We need the body that holds a robot joint's gear and output bearing inside its aluminium housing. Heights run from the output seam, z = 0.

- Housing bore: Ø85 up to z = 47.5, then Ø84 up to a shoulder at 56.5. The carrier slides in from the seam and seals there with a 1.5 mm cord O-ring.
- Output bearing: outer ring Ø70 × 10 at z = 7.5 to 17.5, clamped from the seam side by a ring with eight M3 on Ø77.
- Fixed gear ring: Ø70 × 7.5, seated at z = 42.3, sixteen M3 on Ø62. A Ø51 hub and cup turn inside.
- Motor plate: Ø81.95 × 3 on z = 53.5. The carrier guides its edge. Eight M3 ties on Ø77 pull everything to the housing shoulder; a Ø3 pin at 180° clocks it. Tips of two plate screws emerge at 90° and 270°.

Both screw circles on Ø77 start at 22.5°. Peak torque is 107 N m, in grease. Make 1,500 a year.

The carrier must slide in easily yet sit true, so it bears on two short lands: Ø84.93 near the seam and Ø83.93 at the far end. Each has 0.07 mm of play, and between them there is 0.5 mm of room all round. It is turned from 6061-T6, which expands with the aluminium housing and keeps that play, then anodised.

The bearing seat is 9.85 mm deep. The ring stands 0.15 mm proud, so the clamp always grips it. A 6.5 mm ledge with a Ø56 throat takes the gear ring's threads and clears the turning hub. Sixteen M3 at 2.5 kN grip 16 × 2.5 kN × 0.15 × 0.031 m = 186 N m, against 107.

A rim 1 mm thick and 2.5 mm high guides the motor plate. Two shallow Ø3.4 holes clear its screw tips. The O-ring groove is 1.15 mm deep, which squeezes the cord by about a fifth.

CAD program (CadQuery, mm):

```python
"""Large gear carrier."""

import math
import cadquery as cq

PITCH = 0.5
CLEAR = 3.4
DRILL_POINT = 140
PRESS = 0.02
SNUG = 0.01
CARRIER_PLAY = 0.07
NIP = 0.15  # a bearing ring stands this far out of its seat, so that the screws clamp it at any width that it comes in
LEAD = 0.5
ROLLER_Z = 7.5
ROLLER_W = 10
ORING_Z = 22
GROOVE_W = 2
GROOVE_DEPTH = 1.15
RIM_W, RIM_H = 1, 2.5  # the gear carrier's rim round the front plate
LOW_LAND_TOP = 26
PIN_IN = 5
PLATE_SCREW_ANGLES = (90, 270)

r = 45  # barrel and branch
roller_od = 70
clamp_screw = 3
hub_top = 21
cup_length = 21.3
spline_od = 70  # the stator has the same diameter
spline_pcd = 62
spline_screws = 16
carrier_top = 53.5

gear_bore, bay = 2 * r - 6, 2 * r - 13
tie_r = bay / 2
entry_bore = gear_bore + 1
spline_z = hub_top + cup_length


def blind_hole(d, depth, drill, deep):
    """A hole of diameter d, down from the origin, with its pilot drill's end below it."""
    point = drill / 2 / math.tan(math.radians(DRILL_POINT / 2))
    profile = [(0, 0), (d / 2, 0), (d / 2, -depth), (drill / 2, -depth), (drill / 2, -deep), (0, -deep - point)]
    return (
        cq.Workplane("XZ")
        .polyline(list(dict.fromkeys(profile)))
        .close()
        .revolve(360, (0, 0, 0), (0, 1, 0))
        .val()
    )


def tapped(d, depth):
    return blind_hole(d, depth, d - PITCH, depth + 1.6 * PITCH)


def reamed(d, depth):
    return blind_hole(d, depth, round(d) - 0.2, depth + 0.7)


def gear_carrier():
    """It slides into the housing with 0.5 of room until its lands enter. Its rim guides the front plate, which the gear, turned slowly, centres before the ties are tightened."""
    rim, rim_top, seat = gear_bore / 2 - RIM_W, carrier_top + RIM_H, (spline_od + SNUG) / 2
    land, outside = (entry_bore - CARRIER_PLAY) / 2, (gear_bore - CARRIER_PLAY) / 2
    throat, low, top, ledge = spline_pcd / 2 - 3, ROLLER_Z + NIP, ROLLER_Z + ROLLER_W, 6.5
    roller_r = roller_od / 2
    profile = [
        (roller_r, low + 0.3), (roller_r + 0.3, low),
        (land - 0.3, low), (land, low + 0.3),
        (land, ORING_Z - GROOVE_W / 2), (land - GROOVE_DEPTH, ORING_Z - GROOVE_W / 2),
        (land - GROOVE_DEPTH, ORING_Z + GROOVE_W / 2), (land, ORING_Z + GROOVE_W / 2),
        (land, LOW_LAND_TOP), (outside, LOW_LAND_TOP + 1.5),
        (outside, rim_top - 0.3), (outside - 0.3, rim_top),
        (rim + 0.3, rim_top), (rim, rim_top - 0.3),
        (rim, carrier_top),
        (seat + LEAD, carrier_top), (seat, carrier_top - LEAD),
        (seat, spline_z),
        (throat + 0.3, spline_z), (throat, spline_z - 0.3),
        (throat, spline_z - ledge), (roller_r - 2, spline_z - ledge),
        (roller_r - 2, top), (roller_r, top),
    ]
    body = cq.Workplane("XZ").polyline(profile).close().revolve(360, (0, 0, 0), (0, 1, 0))

    underside = cq.Workplane(cq.Plane(origin=(0, 0, low), xDir=(1, 0, 0), normal=(0, 0, -1)))
    face = cq.Workplane("XY", origin=(0, 0, carrier_top))

    clamp_hole = tapped(clamp_screw, 8)
    clamp_holes = underside.polarArray(gear_bore / 4 + roller_od / 4, 22.5, 360, 8).eachpoint(
        lambda loc: clamp_hole.moved(loc), True
    )
    spline_holes = (
        cq.Workplane("XY", origin=(0, 0, spline_z))
        .polarArray(spline_pcd / 2, 0, 360, spline_screws)
        .circle(3 / 2)
        .extrude(-ledge)
    )
    # room for the tips of the front plate's screws
    tip_hole = blind_hole(CLEAR, 1, CLEAR, 1)
    tip_holes = face.polarArray(tie_r, PLATE_SCREW_ANGLES[0], 360, len(PLATE_SCREW_ANGLES)).eachpoint(
        lambda loc: tip_hole.moved(loc), True
    )
    tie_hole = tapped(3, 6)
    tie_holes = face.polarArray(tie_r, 22.5, 360, 8).eachpoint(lambda loc: tie_hole.moved(loc), True)
    pin_hole = reamed(3 - PRESS, PIN_IN).translate(cq.Vector(-tie_r, 0, carrier_top))

    return (
        body.cut(clamp_holes)
        .cut(spline_holes)
        .cut(tip_holes)
        .cut(tie_holes)
        .cut(cq.Workplane(obj=pin_hole))
    )


result = gear_carrier()
```
